Each wheel of a sewer crawler sits on a short driven shaft that passes from a greased gear case into the sewage. Distances run outward from the inner bearing's inner face.

- Inner bearing: 15 bore, 0 to 7.
- Drive gear: 16 bore with a 5 mm keyway, 7 to 15.5.
- Outer bearing: 17 bore, 17.8 to 27.8. It takes outward thrust.
- Two lip seals for a 17 shaft, 28.5 to 36.8.
- A hard ring, 38 to 40, with a hexagonal hole 13.1 across flats, is clamped against the shaft by the wheel.
- Wheel hub: hexagonal hole 13.02 across flats, 40 to 49.5. An M8 screw clamps it with 12.5 kN.
- Torque 20 N m, peak 23, at up to 33 rpm.
- Wheel load 410 N, at 69.
- Both bearings are pressed on before the shaft goes into its case.
- 900 a year.

The seals need a hard track that doesn't rust, so the axle is of 420 stainless, turned, milled and hardened. All seats are ground in one holding, which keeps bearings, gear and seals in line.

Diameters grow from the inner end: 15.006 for the small bearing, 16.03 for the gear, then a 20.8 collar that stops the gear on one side and the outer bearing on the other. The 17.006 bearing seat is followed by a seal track of 16.98, so the bearing passes over it without scoring it.

The wheel end is a hexagon, 12.9 across flats, with an M8 thread. The ring bears on about 63 mm² of shoulder round it: 12,500 / 63 = 200 MPa, one more reason to harden. The wheel load bends the hexagon's root by 410 x 31 = 12.7 N m, or about 64 MPa with the threaded hole taken off. The gear's press on its seat drives the shaft. With 0.03 of interference, and some 34 across the gear's tooth roots, it grips with about 150 MPa, which at a friction of 0.1 holds over 40 N m. The tolerances of bore and seat must leave at least 0.02 of it, or some 28 N m, to stay above the peak of 23. The key, in a 5 x 8 mm keyway 3 mm deep, is only a safeguard: its round ends leave 3 mm of straight flank, 2 mm high in the gear, and the peak alone would load that to 2,875 / 6 = 480 MPa.

The model, in CadQuery:

```python
"""Axle. z runs outward from the crawler's middle; the inner bearing's inner face, from which the brief counts, is at z = 31."""

from math import cos, pi, radians, sqrt, tan
import cadquery as cq

GEAR_PRESS, END_FLOAT = 0.03, 0.2  # axles over their gears; play along a shaft
AXLE_PRESS = 0.006

TRAIN_WIDTH = 8
TRAIN_Y = 38.5
CASE_BEARING = (15, 28, 7)
AXLE_BEARING = (17, 35, 10)
AXLE_SEAL, AXLE_SEAL_Y = (17, 25, 4), (59.5, 63.8)  # back to back: the inner one holds the dry air in, the outer one the water out
CASE_BEARING_Y, AXLE_BEARING_Y = 31, 49
AXLE_COLLAR_Y = AXLE_BEARING_Y - END_FLOAT
GEAR_SEAT = 16
KEY = 5
KEY_DEPTH = 3
GEAR_KEY_LENGTH = 8
AXLE_SHOULDER = 69
AXLE_END = 80
AXLE_HEX = 13
CASE_Y = 38
AXLE_TAP = (8, 1.25, 14.5)  # diameter, pitch, depth
AXLE_LEAD = 1.2
AXLE_TIP, GEAR_SEAT_R, CASE_R, COLLAR_R = AXLE_HEX / cos(pi / 6) / 2 - 0.1, (GEAR_SEAT + GEAR_PRESS) / 2, CASE_BEARING[0] / 2, 10.4
CASE_SEAT, AXLE_SEAT = ((bearing[0] + AXLE_PRESS) / 2 for bearing in (CASE_BEARING, AXLE_BEARING))
SEAL_TRACK = AXLE_SEAL[0] / 2 - 0.01  # the 6003 passes over it without touching
AXLE = [(0, CASE_BEARING_Y), (CASE_R - 0.5, CASE_BEARING_Y), (CASE_SEAT, CASE_BEARING_Y + 0.5), (CASE_SEAT, CASE_Y), (GEAR_SEAT / 2 - 0.2, CASE_Y + 0.2), (GEAR_SEAT_R, TRAIN_Y + 0.3),
        (GEAR_SEAT_R, TRAIN_Y + TRAIN_WIDTH), (COLLAR_R, TRAIN_Y + TRAIN_WIDTH), (COLLAR_R, AXLE_COLLAR_Y), (AXLE_SEAT, AXLE_COLLAR_Y), (AXLE_SEAT, AXLE_SEAL_Y[0] - 1), (SEAL_TRACK, AXLE_SEAL_Y[0]),
        (SEAL_TRACK, AXLE_SHOULDER - 1), (AXLE_BEARING[0] / 2 - 0.3, AXLE_SHOULDER), (AXLE_TIP, AXLE_SHOULDER), (AXLE_TIP, AXLE_END - AXLE_LEAD), (AXLE_TIP - AXLE_LEAD, AXLE_END), (0, AXLE_END)]
GEAR_KEY = (TRAIN_Y + TRAIN_WIDTH / 2 - 0.1, GEAR_KEY_LENGTH, GEAR_SEAT / 2 - KEY_DEPTH)  # middle, length, floor
HEX_PLAY = 0.1


def half_section(profile):
    """A turned piece's profile (radius, z), revolved about Z."""
    return cq.Workplane("XZ").polyline(profile).close().revolve(360, (0, 0, 0), (0, 1, 0))


def tapped_hole(d, pitch, depth):
    """The thread, its first drill and the drill's point, down from the axle's end."""
    core, deep = d - pitch, depth + 1.5 * pitch + 0.1
    return half_section([
        (0, AXLE_END),
        (d / 2, AXLE_END),
        (d / 2, AXLE_END - depth),
        (core / 2, AXLE_END - depth),
        (core / 2, AXLE_END - deep),
        (0, AXLE_END - deep - core / 2 * tan(radians(20))),
    ])


def key_seat(key, width=KEY):
    """A round-ended key on the +X side of its shaft."""
    middle, length, floor = key
    return cq.Workplane("YZ").workplane(offset=floor).center(0, middle).slot2D(length, width, 90).extrude(width)


around_hex = (
    cq.Workplane("XY")
    .workplane(offset=AXLE_SHOULDER)
    .circle(10)
    .polygon(6, 2 * (AXLE_HEX - HEX_PLAY) / sqrt(3))
    .extrude(AXLE_END - AXLE_SHOULDER)
)

result = (
    half_section(AXLE)
    .cut(around_hex)
    .cut(key_seat(GEAR_KEY))
    .cut(tapped_hole(*AXLE_TAP))
)
```
